Lower half of a drone's hollow rotor arm, for arms that fold anticlockwise by 125°. Origin on the pivot: x along the open arm, angles anticlockwise from above, z up from the joint with the upper half.

- Upper half: 11.6 mm wide, round root 12.2 mm, bore 8.9. A boss at x 10, 3.4 mm across and bored 1.15, ends at z −1.9.
- Pod: 15.2 mm cylinder at x 25.1. A 4.8 mm slot in it faces the pivot, open down to z −10.7.
- Foot below the pod: its ear has a 1.6 mm hole at x 15.8, top z −10.7, and is 1.7 mm thick under the screw's head.
- Both screws: thread-forming, 1.4 x 6 mm, head 2.7 mm across.
- Body: 6.0 mm pivot up to z −2.7; floor z −6.3, joined by a 0.55 mm corner radius to a round wall, which stands 6.13 mm from the pivot's axis at the floor and leans out to 6.35 at the joint. Stop blocks reach z −4.7, with faces at −35° and 160°.
- Spring nose: 0.7 mm radius, 4 mm high about z −2.25, at −145°; it follows inward to radius 5.3.

Forced stops see 0.5 N m; the upper half helps only when open. Four leads run inside. 200,000 a year.

This half closes the arm, turns on the pivot and stops the fold, so it is one ABS injection moulding that draws straight down from the joint. It is a trough 4.5 mm deep with 1.1 mm walls, narrowing from 11.6 to 9.6 mm.

A 6.15 mm hole runs on the pivot. The stop faces are 195° apart; less 125° of travel, that leaves 70° for the lug under the root. The lug reaches from radius 3.2 to 5.85 mm, for as much contact as fits. Its outer edge is chamfered.

Two notches, 0.6 mm deep, meet the spring's nose at −145° and, 125° on, at 90°. They hold it 0.2 mm short of its free reach, so it stays pressed. The open notch has a 60° flank on the side toward folding, and the folded one opens at 35°.

A leg at x 15.8 goes down to the foot and takes its screw. The tongue beside it shuts the pod's slot. A well at x 10 receives the boss and a screw from below.

CAD program (FreeCAD, mm):

```python
"""Arm cover B. Heights count from 18.7 mm below the joint with the upper half; the part is drawn for an arm that folds clockwise, then mirrored."""

import math

import FreeCAD as App
import Part
from FreeCAD import Vector

WALL = 1.1
FINE_DRAFT = 0.5  # ribs, bores and guides
COVE = WALL / 2  # radius of the inside corners between walls
PLAY = 0.2  # on the diameter, where mouldings run on each other
SMALL_SCREW_L = 6
SMALL_PILOT = 1.1
SMALL_CLEAR = 1.6
SMALL_WELL = 3.1
SMALL_BOSS = 3.4
ARM_LENGTH = 37
FOLD = 125
SEAM = 18.7  # between frame and lower shell, and between arm and cover
SHELL_Z = 11.3
PIVOT_D = 6
LUG_ANGLE = 35
LOWER_LUG_R = (3.2, 5.85)
LOWER_LUG_Z = SHELL_Z + WALL + 0.2
DETENT_ANGLE = 145
DETENT_NOSE = 0.7
DETENT_DEPTH = 0.6
OPEN_FLANKS, FOLDED_FLANKS = (45, 60), (35, 45)  # of the notches, from the root's tangent, toward the open and toward the folded end
ARM_LOW = 14.2
ARM_HALF, ARM_TOP_HALF, ROOT_R, ROOT_BORE = 5.8, 4.8, 6.1, 8.9
ARM_PAD_X, ARM_PAD_H, ARM_PAD_PROUD = (14, 19), 1.1, 0.35
ARM_SCREW_X, ARM_SCREW_Z, ARM_BOSS_Z = 10, 15.6, 16.8
LEAD_SLOT = 4.8  # from the pod into the arm
MODULE = 0.3
PINION_TEETH = 11
GEAR_TEETH = 68
MESH_PLAY = 0.05  # on the centres: the teeth neither bind nor lose touch if the mould strays by 0.1
MOTOR_X = ARM_LENGTH - MODULE * (PINION_TEETH + GEAR_TEETH) / 2 - MESH_PLAY
POD_Z = 8
LOBE_R = 7.6
LOBE_ROOM = 6.35
EAR_Z = 6.3
LEG_X = MOTOR_X - 9.3
LEG_D = 4.8

ORIGIN = Vector(0, 0, 0)
UP = Vector(0, 0, 1)


def lean(height, draft):
    return abs(height) * math.tan(math.radians(draft))


def polar(r, angle):
    return r * math.cos(math.radians(angle)), r * math.sin(math.radians(angle))


def polygon(points):
    return Part.Face(Part.makePolygon([*points, points[0]]))


def bar(half, x0, x1):
    """A bar along the arm; the right half of its section runs through these points (y, z)."""
    section = [*half, *((-y, z) for y, z in reversed(half))]
    return polygon([Vector(x0, y, z) for y, z in section]).extrude(Vector(x1 - x0, 0, 0))


def post(x, d, z0, z1, draft=FINE_DRAFT):
    """A boss or hole that is d across at z0 and narrows toward z1."""
    if not draft:
        return Part.makeCylinder(d / 2, abs(z1 - z0), Vector(x, 0, min(z0, z1)))
    (low, r_low), (high, r_high) = sorted([(z0, d / 2), (z1, d / 2 - lean(z1 - z0, draft))])
    return Part.makeCone(r_low, r_high, high - low, Vector(x, 0, low))


def beam(inset=0, x0=0):
    """Half of the arm's six-sided section, from the seam down."""
    return bar([(ARM_HALF - inset, SEAM), (ARM_TOP_HALF - 0.8 * inset, ARM_LOW + inset)], x0, MOTOR_X)


def side_pads():
    """Half of the round-ended pad on each side of the arm."""
    (x0, x1), h, y = ARM_PAD_X, ARM_PAD_H, -ROOT_R - 1
    dx, dz = polar(h, 45)
    a, b = Vector(x0, y, SEAM), Vector(x0 + h, y, SEAM - h)
    c, d = Vector(x1 - h, y, SEAM - h), Vector(x1, y, SEAM)
    wire = Part.Wire([
        Part.Arc(a, Vector(x0 + h - dx, y, SEAM - dz), b).toShape(),
        Part.LineSegment(b, c).toShape(),
        Part.Arc(c, Vector(x1 - h + dx, y, SEAM - dz), d).toShape(),
        Part.LineSegment(d, a).toShape(),
    ])
    pads = Part.Face(wire).extrude(Vector(0, -2 * y, 0))
    proud = ARM_HALF + ARM_PAD_PROUD
    return pads.common(bar([(proud, SEAM), (proud - lean(SEAM - ARM_LOW, 12), ARM_LOW)], 0, MOTOR_X))


def lug():
    """A block of a ring about the z axis."""
    r0, r1 = LOWER_LUG_R
    profile = [
        (r0, LOWER_LUG_Z),
        (r0, ARM_LOW),
        (r1, ARM_LOW),
        (r1, LOWER_LUG_Z + COVE),  # clears the rounded corner at the body's floor
        (r1 - COVE, LOWER_LUG_Z),
    ]
    ring = polygon([Vector(r, 0, z) for r, z in profile]).revolve(ORIGIN, UP, 2 * LUG_ANGLE)
    return ring.rotated(ORIGIN, UP, -LUG_ANGLE)


def notch(flanks):
    """A notch on +x of the root, whose flanks touch the detent's nose at its full depth."""
    centre = ROOT_R - DETENT_DEPTH + DETENT_NOSE

    def section(z, inset):
        def half(x, flank):
            return (DETENT_NOSE - inset + polar(x - centre, flank)[0]) / polar(1, flank)[1]

        floor, outside = ROOT_R - DETENT_DEPTH - 0.06 + inset, ROOT_R + 0.5
        return [
            Vector(floor, -half(floor, flanks[0]), z),
            Vector(outside, -half(outside, flanks[0]), z),
            Vector(outside, half(outside, flanks[1]), z),
            Vector(floor, half(floor, flanks[1]), z),
        ]

    low = section(ARM_LOW, 0)
    high = section(SEAM, lean(SEAM - ARM_LOW, FINE_DRAFT))
    sides = [polygon([low[i - 1], low[i], high[i], high[i - 1]]) for i in range(4)]
    return Part.makeSolid(Part.makeShell([polygon(low[::-1]), polygon(high), *sides]))


def make_arm_cover():  # of the arms that fold clockwise
    floor = ARM_LOW + WALL
    cover = beam().multiFuse([post(0, 2 * ROOT_R, SEAM, ARM_LOW), side_pads()]).removeSplitter()
    cover = cover.cut(beam(WALL, x0=1.5))
    cover = cover.cut(post(0, ROOT_BORE, SEAM, floor))
    cover = cover.cut(post(0, PIVOT_D + PLAY - 0.05, ARM_LOW, floor, 0))
    cover = cover.fuse(lug()).removeSplitter()
    cover = cover.cut(post(MOTOR_X, 2 * LOBE_R + 0.4, ARM_LOW, SEAM))

    # a leg for the foot's third screw, with a tongue that shuts the slot in the pod and takes the arm's push to the lug
    half = (LEAD_SLOT - 0.25) / 2
    tongue = bar([(half, floor), (half - lean(floor - POD_Z, FINE_DRAFT), POD_Z)], LEG_X, MOTOR_X - 5)
    tongue = tongue.cut(post(MOTOR_X, 2 * LOBE_ROOM + 0.2, POD_Z, floor))
    cover = cover.fuse(tongue).removeSplitter()
    cover = cover.fuse(post(LEG_X, LEG_D + 0.1, ARM_LOW, POD_Z)).removeSplitter()
    cover = cover.cut(post(LEG_X, SMALL_PILOT + 0.05, POD_Z, EAR_Z + SMALL_SCREW_L + 1))

    # well of its screw, which takes the arm's boss
    cover = cover.fuse(post(ARM_SCREW_X, SMALL_WELL + 2.4, floor, ARM_BOSS_Z + 0.6)).removeSplitter()
    cover = cover.cut(post(ARM_SCREW_X, SMALL_BOSS + 0.2, ARM_BOSS_Z + 0.6, ARM_BOSS_Z, 10))
    cover = cover.cut(post(ARM_SCREW_X, SMALL_WELL, ARM_LOW, ARM_SCREW_Z))
    cover = cover.cut(post(ARM_SCREW_X, SMALL_CLEAR, ARM_LOW, SEAM, 0))

    # notches for the detent, open and folded
    for angle, flanks in ((DETENT_ANGLE, OPEN_FLANKS), (DETENT_ANGLE + FOLD, FOLDED_FLANKS)):
        cover = cover.cut(notch(flanks).rotated(ORIGIN, UP, angle))
    return cover.removeSplitter()


result = make_arm_cover().mirror(ORIGIN, Vector(0, 1, 0))
Part.show(result)
```
